This skin closes one side of a bakery machine's cabinet and frames its service door. Sizes run back from the cabinet's front face and up from the floor.

- The stainless frame behind it has upright tubes at 1.5 to 41.5 and 800 to 840 mm.
- The cabinet's lower edge starts at 630 high and falls backward at 15 degrees. From 691.5 back, a foot reaches down to 90.
- A corner skin wraps the first 14 mm of the side.
- The lid's underside is at 1,298.5. Behind 761.5 the roof's underside is at 1,433.5.
- The door covers 55 to 790, up to 1,240. Its lower edge runs 28 mm above the cabinet's, square to the slope. It needs a closed rim to land on.
- Its hinges sit at 796 back, 540 and 1,150 high.
- Flour, wet cloths.
- 120 a year, the same piece for left and right.

Everything round this panel is fixed in one plane, so it stays a flat sheet with no folds. That also lets one piece serve both sides. It is 1.5 mm stainless 304, laser-cut in one go with its door opening, and stitch welded to the frame, which keeps it flat.

The front edge starts at 14.5 mm, half a millimetre behind the corner skin. The lower edge follows the 15 degree slope and then drops to 90 mm for the foot. The top steps up from 1,298.5 to 1,433.5 mm at 761.5, with a radius of 2 on the step's upper corner.

The opening is the door's outline moved in by 20 mm all round: 75 to 770 mm back and up to 1,220. The door so lands on a 20 mm rim. Its corners have a radius of 15. Behind the opening 70 mm of sheet remains, which carries the hinges at 796 mm.

The part in FreeCAD (millimetres):

```python
"""Side panel."""

import FreeCAD as App
import Part
from FreeCAD import Vector
from math import cos, radians, tan

INCLINE, SILL_Z = 15, 630
COS = cos(radians(INCLINE))
TAN = tan(radians(INCLINE))


def z_at(y, h=0):
    """The height at y of the line that runs h above the cabinet's lower edge."""
    return SILL_Z - y * TAN + h / COS


SKIN = 1.5
LID_Z = 1300
BASE_Y = 690
BASE_Z = 90
HOUSING_Y, HOUSING_Z, DOCK_Y = 760, 1435, 840
RETURN = 14
DOOR_Y = (55, 790)
DOOR_TOP = 1240
DOOR_H = 28
DOOR_LAP = 20
Z = Vector(0, 0, 1)


def prism(points, depth):
    """A polygon in the YZ plane, extruded along x; a corner with a third number is rounded by it."""
    corners = [Vector(0, p[0], p[1]) for p in points]
    face = Part.Face(Part.makePolygon(corners + corners[:1]))
    solid = face.extrude(Vector(depth, 0, 0))
    for p in points:
        if len(p) > 2:
            middle = Vector(depth / 2, p[0], p[1])
            edges = [e for e in solid.Edges if e.CenterOfMass.distanceToPoint(middle) < 0.001]
            solid = solid.makeFillet(p[2], edges)
    return solid


def inset(points, by):
    """The corners of a counter-clockwise polygon whose edges have moved inward."""
    points = [Vector(y, z, 0) for y, z in points]
    corners = []
    for p, q, s in zip([points[-1], *points], points, [*points[1:], points[0]]):
        m, n = (Z.cross(b - a).normalize() for a, b in ((p, q), (q, s)))
        corner = q + (m + n) * (by / (1 + m.dot(n)))
        corners.append((corner.x, corner.y))
    return corners


DOOR_OUTLINE = [(DOOR_Y[0], z_at(DOOR_Y[0], DOOR_H)), (DOOR_Y[1], z_at(DOOR_Y[1], DOOR_H)), (DOOR_Y[1], DOOR_TOP), (DOOR_Y[0], DOOR_TOP)]


def make_side_panel():
    front, base, step, top = RETURN + 0.5, BASE_Y + SKIN, HOUSING_Y + SKIN, HOUSING_Z - SKIN
    panel = prism([(front, z_at(front)), (base, z_at(base)), (base, BASE_Z), (DOCK_Y, BASE_Z), (DOCK_Y, top), (step, top, 2), (step, LID_Z - SKIN), (front, LID_Z - SKIN)], SKIN)
    return panel.cut(prism([(*p, 15) for p in inset(DOOR_OUTLINE, DOOR_LAP)], SKIN))


result = make_side_panel()
Part.show(result)
```
